Running at 2,550 rpm on a fixed 1.98 mm pin, this pinion passes the drive of a servo's second gear to a 32-tooth wheel of module 0.3, shifted -0.3, whose axis is 6.9 mm away; at stall the teeth push with 25 N. It lies between the gear below, whose top face is the datum, and a fixed bush at 2.9 mm, and the driven wheel occupies 0.3 to 1.2 mm. It carries a hardened wheel 0.8 mm thick at 1.5 to 2.3 mm, with a hole broached to this pinion's own tooth form and 4.19 mm across the tips (+0.008/0), while from 2.6 mm upwards another wheel's teeth come within 1.89 mm of the axis; 30,000 a year.

The centre distance fixes the teeth: 2 x 6.9/0.3 - 32 = 14. They are shifted +0.3 to match the wheel. The blank is turned from 16MnCr5, reamed, hobbed and case-hardened.

The hob runs the whole length, and the upper part is turned down to a 4.2 mm stub for the wheel. The stub's teeth then carry the torque, so the press fit only has to stop the wheel creeping. Ground to +0.008/0, the stub is 0.002 to 0.018 mm tight, which a hardened wheel can bear. Hardening and the press fit can close the bore, so it is lapped to 2 mm (+0.009/-0.008) with the wheel on, which gives the pin 0.012 to 0.029 mm of play. An undercut of 0.25 x 0.1 mm at the stub's foot lets the sharp-edged wheel reach the shoulder.

Above the wheel, a hub 3.2 mm across reaches up to the bush. It is smaller than the 3.63 mm root circle, so the hob misses it, and it clears the neighbouring teeth by 0.29 mm. The length of 2.76 mm leaves 0.14 mm of float.

The model, in CadQuery:

```python
"""Second pinion. Its underside is z = 0, which lies 0.07 mm above the gear below at mid-float."""

import math
import cadquery as cq

UPPER_SEAM = 11.1
MESHES = [(11, 32, 0.3), (11, 35, 0.3), (14, 32, 0.3), (11, 35, 0.3), (10, 28, 0.5)]
PRESSURE_ANGLE, SHIFT = 20, [0.3, 0.3, 0.3, 0.3, 0.4]  # pinions are shifted out, wheels in
BACKLASH = [0.034, 0.034, 0.03, 0.02, 0.02]  # of each mesh, half off each gear; with the play on the pins, 0.7 degrees at the output
WHEEL_FACE = {1: 2, 2: 0.8, 3: 0.9, 4: 2}
WHEEL_GAP, END_PLAY = 0.3, 0.07  # wheels that overlap stay further apart than they float; three end gaps in each stack
THRUST_HUB_D = 3.2
EDGE, LEAD_IN = 0.1, 0.15
RELIEF_W, RELIEF_DEPTH = 0.25, 0.1  # undercut at the foot of each stub, so that the wheel goes home
TOWER_BORE, CENTRE_BORE = 1.5, 2  # of gears and bushes alike
GEAR_BORE = {1: TOWER_BORE, 2: CENTRE_BORE, 3: TOWER_BORE, 4: CENTRE_BORE}
SHORT_BUSH_L = 1.3
LONG_BUSH_L = 2.6
BUSH_PROUD = 0.15
ROOF_SEAT_Z = 24.1
MOTOR_FACE_Z = 15.2
TOWER_TOP = MOTOR_FACE_Z + SHORT_BUSH_L - BUSH_PROUD
CENTRE_SEAT_Z = UPPER_SEAM + BUSH_PROUD - LONG_BUSH_L
WHEEL_Z = {4: TOWER_TOP + WHEEL_GAP - EDGE / 2}
for gear in (3, 2, 1):
    WHEEL_Z[gear] = WHEEL_Z[gear + 1] + WHEEL_FACE[gear + 1] + WHEEL_GAP
GEAR_TOP = {1: ROOF_SEAT_Z - SHORT_BUSH_L - END_PLAY, 2: ROOF_SEAT_Z - LONG_BUSH_L - END_PLAY, 3: WHEEL_Z[3] + WHEEL_FACE[3], 4: WHEEL_Z[4] + WHEEL_FACE[4]}
GEAR_Z = {1: GEAR_TOP[3] + END_PLAY, 2: GEAR_TOP[4] + END_PLAY, 3: MOTOR_FACE_Z + SHORT_BUSH_L + END_PLAY, 4: CENTRE_SEAT_Z + LONG_BUSH_L + END_PLAY}


def polar(radius, radians):
    return radius * math.cos(radians), radius * math.sin(radians)


def pinion_of(gear):
    """(count, module, shift, thinning) of a pinion's teeth."""
    count, _, module = MESHES[gear]
    return count, module, SHIFT[gear], BACKLASH[gear] / 2


def tip_d(teeth):
    count, module, shift, _ = teeth
    return module * (count + 2 + 2 * shift)


def flank(teeth):
    """(radius, half the tooth's angle) at the root and at three points of the involute, the last just beyond the tip."""
    count, module, shift, thinning = teeth
    pitch, alpha, outer = module * count / 2, math.radians(PRESSURE_ANGLE), tip_d(teeth) / 2 + 0.02
    base, root = pitch * math.cos(alpha), pitch - module * (1.25 - shift)
    thickness = module * (math.pi / 2 + 2 * shift * math.tan(alpha)) - thinning

    def half(radius):
        roll = math.acos(min(base / radius, 1))
        return thickness / (2 * pitch) + math.tan(alpha) - alpha - math.tan(roll) + roll

    start = max(base, root)
    return [(r, half(r)) for r in (root, start, (start + outer) / 2, outer)]


def tooth_gaps(teeth, length):
    """All gaps of an involute gear that has a tooth on +X."""
    count = teeth[0]
    points = flank(teeth)
    left = [polar(r, math.pi / count - half) for r, half in points]
    right = [(x, -y) for x, y in left]
    gap = (
        cq.Workplane("XY")
        .moveTo(*left[0])
        .lineTo(*left[1])
        .threePointArc(left[2], left[3])
        .threePointArc((points[3][0], 0), right[3])
        .threePointArc(right[2], right[1])
        .lineTo(*right[0])
        .close()
        .extrude(length)
        .val()
    )
    return (
        cq.Workplane("XY")
        .polarArray(0, 180 / count, 360, count)
        .eachpoint(lambda loc: gap.moved(loc))
    )


def stub_d(gear):
    """A pinion's teeth are turned down to their pitch circle where the wheel sits."""
    count, module, _, _ = pinion_of(gear)
    return count * module


def pinion_profile(gear):
    """(radius, z) of a pinion's blank from its top down: a thrust hub if it has one, the stub, and the full teeth."""
    face, length = WHEEL_Z[gear] - GEAR_Z[gear], GEAR_TOP[gear] - GEAR_Z[gear]
    stub, outer, stub_top = stub_d(gear) / 2, tip_d(pinion_of(gear)) / 2, min(face + WHEEL_FACE[gear], length)
    hub = [(THRUST_HUB_D / 2, length), (THRUST_HUB_D / 2, stub_top)] if length > stub_top + EDGE else []
    return [*hub, (stub - EDGE, stub_top), (stub, stub_top - EDGE), (stub, face), (outer, face), (outer, 0)]


def bore_profile(bore, length):
    """(radius, z) of a bore with a lead-in at each end, from the bottom up."""
    return [(bore / 2 + LEAD_IN, 0), (bore / 2, LEAD_IN), (bore / 2, length - LEAD_IN), (bore / 2 + LEAD_IN, length)]


def relief_profile(radius, z):
    """(radius, z) of the undercut where a seat meets its shoulder, from the seat down."""
    return [(radius, z + RELIEF_W), (radius - RELIEF_DEPTH, z + RELIEF_W - RELIEF_DEPTH), (radius - RELIEF_DEPTH, z), (radius, z)]


def stub_relief(gear):
    return relief_profile(stub_d(gear) / 2, WHEEL_Z[gear] - GEAR_Z[gear])


def turned(profile):
    """The ring that a closed (radius, z) profile sweeps about the Z axis."""
    return cq.Workplane("XZ").polyline(profile).close().revolve(360, (0, 0, 0), (0, 1, 0))


gear = 2

length = GEAR_TOP[gear] - GEAR_Z[gear]
result = (
    turned(pinion_profile(gear) + bore_profile(GEAR_BORE[gear], length))
    .cut(turned(stub_relief(gear)))
    .cut(tooth_gaps(pinion_of(gear), length))
)
```
